Design the shaft that turns the roller cage in a pump head. It runs at up to 300 rpm, carries 100 N sideways at mid-length, and may be wetted by water or ethanol.

Distances are forward from the mouth of the driving slot, which is 3 mm wide and 7 mm deep.

- Bearings 10×19×5: 4 to 9 and 40.7 to 45.7.
- Two 2 mm discs with 12 mm bores: 9.5 to 11.5 and 31.7 to 33.7. Three axles, already fixed in the rear disc, reach to 35.5 and must enter the front disc's holes as it goes on.
- Front of the head: 48.5.

A second head with an identical shaft may be added 48 mm in front. Each head takes 0.5 N m, and ours must pass on the second one's share. Yearly need: 3,000.

Turned 303 stainless resists the spills and cuts freely; the tang and slot are milled, and the journals ground last.

The back end is a tang 2.6 mm thick and 7.5 mm long, which drops into the driving slot with 0.4 mm of play. With two heads it carries 1 N m, about 55 MPa in torsion. The front end has a slot 3 mm wide and 7 mm deep, so a second head couples on just as this one does.

Between them the diameters step up to a 14 mm collar, 20.2 mm long, which sets the discs apart. The disc seats are 12.04 mm, a press fit. Ahead of the front seat the shaft is relieved to 11.8 mm. The front disc therefore slides freely until it meets the axle tips, can be turned to find them, and only then starts to grip.

The journals are 10.005 mm, lightly tight in the bearings, each with a shoulder to press against.

The part in build123d (millimetres):

```python
"""Rotor shaft. Relieved ahead of the front disc, which so meets the axles before its seat grips.

z runs forward; the mouth of the driving slot is at z = 3.5.
"""

from build123d import *

BACK_Z = 12.5
FACE_Z = 52
WEB = 2.5
TUBE_Z = 25
ROLLER_L = 19
DISC_T = 2
SHIM_T = 0.5
MAIN_BEARING = (10, 19, 5)
SHAFT_END = 50.5
SLOT_W = 3
SLOT_DEEP = 7
SEAT_D, RELIEF_D, COLLAR_D, TANG_T, TANG_Z, END_PLAY = 12, 11.8, 14, 2.6, (-3, 4.5), 0.3
ROLLER_FLOAT = 0.2
TIGHT, SNUG = 0.04, 0.01  # interference of pressed joints, and twice that of the bearings on the journals
JOURNAL_D = MAIN_BEARING[0] + SNUG / 2
DISC_Z = (TUBE_Z - ROLLER_L / 2 - SHIM_T - DISC_T, TUBE_Z + ROLLER_L / 2 + SHIM_T + ROLLER_FLOAT)
BEARING_Z = (BACK_Z - MAIN_BEARING[2], FACE_Z - WEB - END_PLAY - MAIN_BEARING[2])
DOWN = (Align.CENTER, Align.CENTER, Align.MAX)


def turned(*outline):
    """Revolves an outline of (radius, z) about the z axis."""
    with BuildSketch(Plane.XZ) as section:
        Polygon(*outline, align=None)
    revolve(section.sketch, Axis.Z)


journal, seat, collar = JOURNAL_D / 2, (SEAT_D + TIGHT) / 2, COLLAR_D / 2
with BuildPart() as shaft:
    turned((0, TANG_Z[0]), (journal - 0.5, TANG_Z[0]), (journal, TANG_Z[0] + 0.5), (journal, BACK_Z), (seat, BACK_Z), (seat, DISC_Z[0] + DISC_T),
           (collar, DISC_Z[0] + DISC_T), (collar, DISC_Z[1]), (seat, DISC_Z[1]), (seat, DISC_Z[1] + DISC_T), (RELIEF_D / 2, DISC_Z[1] + DISC_T + 0.5),
           (RELIEF_D / 2, BEARING_Z[1]), (journal, BEARING_Z[1]), (journal, SHAFT_END - 0.5), (journal - 0.5, SHAFT_END), (0, SHAFT_END))
    with Locations((0, 0, SHAFT_END)):  # takes the tang of a second head
        Box(COLLAR_D, SLOT_W, SLOT_DEEP, align=DOWN, mode=Mode.SUBTRACT)
    with Locations((0, 0, TANG_Z[1])), GridLocations(0, TANG_T + journal, 1, 2):
        Box(COLLAR_D, journal, TANG_Z[1] - TANG_Z[0], align=DOWN, mode=Mode.SUBTRACT)

result = shaft.part
```
